- Thumb pad of a small rocking latch that frees a telescopic leg; it also houses the latch's return spring.
- Latch plate: a 7 mm hole, with the plate 3.5 to 5.4 mm thick around it. The plate is 15.6 mm wide and ends 7.2 mm below the hole's centre.
- Motion: the plate swings 16° about an axis 12 mm above the hole's centre and 3.8 mm in from the outer face.
- Behind the plate, 7.9 mm in from its outer face, is a fixed shelf that the button must not touch.
- Spring: 5 mm outside, 10.6 mm free. It stands on the shelf and needs 8.5 mm of length at rest; it pushes with 3 N, and 8 N when pressed.
- Must stay in the plate without loose fasteners, and feel smooth to a bare thumb.
- Sweat and dust; 2,000 a year.

Everything here is round, so I turn it from 6061 bar in one piece. The head is 14 mm across, as large as the plate allows with its edge 7.2 mm below the hole, and 1.6 mm thick. A 1 mm round on its rim suits the thumb.

The shank is 7.05 mm in a 7 mm hole, a press fit, with a 0.3 mm lead. At 3.2 mm it is shorter than the thinnest part of the plate. That matters when the latch is pressed: the shank's lower edge then comes within 0.5 mm of the shelf, so a shank 0.6 mm longer would strike it.

The spring needs 8.5 mm, but the shelf is only 7.9 mm from the plate's face. I therefore bore the shank 5.3 mm wide and carry the bore 0.6 mm into the head. That leaves 1 mm of metal under the thumb, ample for a few newtons.

The model, in build123d:

```python
"""Button. From the face under its head; the spring stands in its bore."""

from build123d import *

BUTTON_D = 14
BUTTON_H = 1.6
BUTTON_EDGES = (0.3, 1)
BUTTON_SHANK = (7.05, 3.2)
BUTTON_BORE = 5.3
BUTTON_FLOOR = 0.6


def outline(plane, points):
    """A closed outline through corners (u, v) or (u, v, radius); points in a list lie on a curve between their neighbours."""
    corners = [p[0] if isinstance(p, list) else p for p in points]
    if sum(a[0] * b[1] - a[1] * b[0] for a, b in zip(corners, corners[1:] + corners[:1])) < 0:
        points = [p[::-1] if isinstance(p, list) else p for p in reversed(points)]
    with BuildSketch(plane) as sketch:
        with BuildLine():
            for before, here, after in zip(points[-1:] + points, points, points[1:] + points[:1]):
                if isinstance(here, list):
                    (ThreePointArc if len(here) == 1 else Spline)(before[:2], *here, after[:2])
                elif not isinstance(after, list):
                    Line(here[:2], after[:2])
        make_face()
        for corner in points:
            if isinstance(corner, tuple) and len(corner) == 3:
                fillet(sketch.vertices().sort_by_distance(corner[:2])[0], corner[2])
    return sketch.sketch


(d, length), (lead, round_off) = BUTTON_SHANK, BUTTON_EDGES
half = [(0, BUTTON_FLOOR), (BUTTON_BORE / 2, BUTTON_FLOOR), (BUTTON_BORE / 2, -length), (d / 2 - lead, -length), (d / 2, lead - length), (d / 2, 0), (BUTTON_D / 2, 0), (BUTTON_D / 2, BUTTON_H, round_off), (0, BUTTON_H)]
with BuildPart() as button:
    revolve(outline(Plane.XZ, half), Axis.Z)

result = button.part
```
